- Top plate of a racing quadcopter's body; a 190 g battery lies on it. Datum: body centre, x to the tail, mm.
- Arms: axes run inward from (±99, ±99) at 65° to x. Two 1.5 webs each, 6.75 off the axis, have tabs 4.5 and 3 long, 77 and 84 in; an optional M3 post passes 77.5 in.
- Body webs, 1.5 thick, at y ±19.7: tabs 11 long at x 0, 8.5 long at x ±21.25.
- Optional M3 posts at x −37.5 and 32, y ±18.5.
- A camera cage slides on from the front. Its 1.5 sides, 40 apart inside, have slots 1.7 high whose ends stop at x −95, with 0.5 corner radii. Head-on knock: 50 N.
- The cage locks at (87.5, 0) by an M3 screw into a broaching nut that needs a 4.2 hole. The plate above has cable-tie windows 6.5 × 13.5, 11 either side of the screw.
- Wet grass; low mass.
- 2,000 a year.

Routed FR4, 1.5 mm thick, enters the cage's 1.7 mm slots with 0.2 mm of play and does not swell in the wet.

The front edge is both guide and stop. A V-ended opening leaves two prongs, from 16.5 to 23 mm off the centreline, and the cage sides run onto these. The nose is bevelled 0.5 mm on both faces, so it finds the slots and clears their corner radii. That leaves a 0.5 mm land: 50 N on one side gives 50 / (0.5 × 1.5) = 67 MPa, well under the 240 MPa or so that the sheet stands edge-on.

The plate is widest, 79 mm, around the arm slots and 46.6 mm at the waist. Between the joints it is opened up to save mass: two 22 mm hexagons, five smaller ones, and triangles that leave a cross brace behind the nose.

At the tail, the nut's hole and the two tie windows repeat the pattern of the plate above, so ties pass through both.

The part in CadQuery (millimetres):

```python
"""Upper deck."""

import math
import cadquery as cq

T = 1.5  # stock laminate, the core of a 1.6 board; each batch is measured and entered here, and all slots follow
PLAY = 0.15  # slot over sheet: the bond line
SLOT_ENDS = 1.3  # what the round ends add to a slot, over its tab's length
FINE_R, WINDOW_R = 0.6, 1.2  # corners of small and of large openings
M3_HOLE = 3.2
DIAGONAL = 280
MOTOR_XY = DIAGONAL / 2 * math.cos(math.radians(45))
ARM_ANGLE = 65  # from the long axis
DECK_END_X, DECK_END_Y = 95, 23
SHOULDER_X, SHOULDER_Y = 59.5, 39.5
WAIST_Y = 23.3
POST_XS, POST_Y = (-37.5, 32), 18.5
WIRE_HOLE_AT = (-48.5, 24.5)
SMALL_HEX_AF = 9
UPPER_WIRE_HOLE = 9
BIG_HEX_XS, BIG_HEX_AF = (-44, 38), 22
MID_HEX_X, MID_HEX_AF = -3, 12
SMALL_HEX_PITCH, SMALL_HEX_Y = 35, 8.7
NOSE_BEVEL = 0.5  # on both faces: leads into the cage's slots, and clears their corners of this radius
NOSE_FORK = [(-100, 16.5), (-88.5, 16.5), (-78.5, 0)]
BRACE_SIDE = [(-84.5, 16.4), (-75, 3.5), (-65.5, 16.4)]
BRACE_REAR = [(-71, 0), (-61, -15), (-61, 15)]
HIP_WINDOW = [(54.5, 2), (69, 2), (69, 12.5), (54.5, 19.5)]
TAIL_SLOT, TAIL_SLOT_R = [(73.5, 2), (80.5, 2), (80.5, 22.5), (76.5, 22.5), (73.5, 16)], 2
TIE_WINDOW, TIE_WINDOW_Y, TIE_WINDOW_R = (6.5, 13.5), 11, 1.5
BODY_WEB_Y, BODY_WEB_L = 19.7, 51
BODY_END_TAB, BODY_MID_TAB = 8.5, 11
BODY_TABS = [(0, BODY_MID_TAB), *[(side * (BODY_WEB_L - BODY_END_TAB) / 2, BODY_END_TAB) for side in (-1, 1)]]
ARM_ROOT_X, ARM_GAP = -85.5, 12
ARM_WEB_Y = (ARM_GAP + T) / 2
ARM_POST_X = -77.5
ARM_TAB, ROOT_TAB = 4.5, 3
DECK_TAB_X = -77
ROOT_TABS = [(DECK_TAB_X, ARM_TAB), (ARM_ROOT_X + ROOT_TAB / 2, ROOT_TAB)]
LOCK_X = 87.5
NUT_HOLE = 4.2
ARMS = [(i * MOTOR_XY, j * MOTOR_XY, j * (90 - i * (90 - ARM_ANGLE))) for i in (-1, 1) for j in (-1, 1)]


def rounded(corners, radius=WINDOW_R):
    """A window with straight sides and the cutter's corners."""
    return cq.Workplane("XY").polyline(corners).close().extrude(T).edges("|Z").fillet(radius)


def hexagon(x, y, across_flats, turn=0):
    """A six-sided opening; unturned, two corners lie on x."""
    return (
        cq.Workplane("XY")
        .polygon(6, across_flats / math.cos(math.radians(30)))
        .extrude(T)
        .edges("|Z")
        .fillet(FINE_R if across_flats < SMALL_HEX_AF else WINDOW_R)
        .rotate((0, 0, 0), (0, 0, 1), turn)
        .translate((x, y, 0))
    )


def pair(window):
    """An opening of the right half, and its twin on the left."""
    return window.mirror("XZ", union=True)


def both_edges(x, width):
    """Two places across a plate of this width."""
    return [(x, width / 2), (x, -width / 2)]


def deck():
    """The waisted outline, with the slots for all webs and the post holes."""
    plate = (
        cq.Workplane("XY")
        .moveTo(-DECK_END_X, -DECK_END_Y)
        .lineTo(-SHOULDER_X, -SHOULDER_Y)
        .threePointArc((0, -WAIST_Y), (SHOULDER_X, -SHOULDER_Y))
        .lineTo(DECK_END_X, -DECK_END_Y)
        .lineTo(DECK_END_X, DECK_END_Y)
        .lineTo(SHOULDER_X, SHOULDER_Y)
        .threePointArc((0, WAIST_Y), (-SHOULDER_X, SHOULDER_Y))
        .lineTo(-DECK_END_X, DECK_END_Y)
        .close()
        .extrude(T)
    )
    for x, y, angle in ARMS:
        arm = cq.Workplane("XY", origin=(x, y, 0)).transformed(rotate=(0, 0, angle))
        for tab_x, length in ROOT_TABS:
            plate = plate.cut(
                arm.pushPoints(both_edges(tab_x, 2 * ARM_WEB_Y)).slot2D(length + SLOT_ENDS, T + PLAY).extrude(T)
            )
        plate = plate.cut(arm.pushPoints([(ARM_POST_X, 0)]).circle(M3_HOLE / 2).extrude(T))
    for x, length in BODY_TABS:
        plate = plate.cut(
            cq.Workplane("XY")
            .pushPoints(both_edges(x, 2 * BODY_WEB_Y))
            .slot2D(length + SLOT_ENDS, T + PLAY)
            .extrude(T)
        )
    posts = [(x, y) for x in POST_XS for y in (-POST_Y, POST_Y)]
    return plate.cut(cq.Workplane("XY").pushPoints(posts).circle(M3_HOLE / 2).extrude(T))


def lock_openings(hole):
    """The lock's hole and the two tie windows, placed as in the plate above."""
    return (
        cq.Workplane("XY", origin=(LOCK_X, 0, 0))
        .pushPoints(both_edges(0, 2 * TIE_WINDOW_Y))
        .rect(*TIE_WINDOW)
        .extrude(T)
        .edges("|Z")
        .fillet(TIE_WINDOW_R)
        .union(cq.Workplane("XY", origin=(LOCK_X, 0, 0)).circle(hole / 2).extrude(T))
    )


openings = [
    rounded([*NOSE_FORK, *[(x, -y) for x, y in NOSE_FORK[1::-1]]]),
    pair(rounded(BRACE_SIDE)),
    rounded(BRACE_REAR),
    *[hexagon(x, 0, BIG_HEX_AF, 90) for x in BIG_HEX_XS],
    hexagon(MID_HEX_X, 0, MID_HEX_AF),
    *[
        hexagon(MID_HEX_X + i * SMALL_HEX_PITCH / 2, j * SMALL_HEX_Y, SMALL_HEX_AF, 90)
        for i in (-1, 1)
        for j in (-1, 1)
    ],
    cq.Workplane("XY")
    .pushPoints(both_edges(WIRE_HOLE_AT[0], 2 * WIRE_HOLE_AT[1]))
    .circle(UPPER_WIRE_HOLE / 2)
    .extrude(T),
    pair(rounded(HIP_WINDOW)),
    pair(rounded(TAIL_SLOT, TAIL_SLOT_R)),
    lock_openings(NUT_HOLE),
]

upper_deck = deck()
for opening in openings:
    upper_deck = upper_deck.cut(opening)
upper_deck = upper_deck.edges("|Y").edges("<X").chamfer(NOSE_BEVEL)

result = upper_deck
```
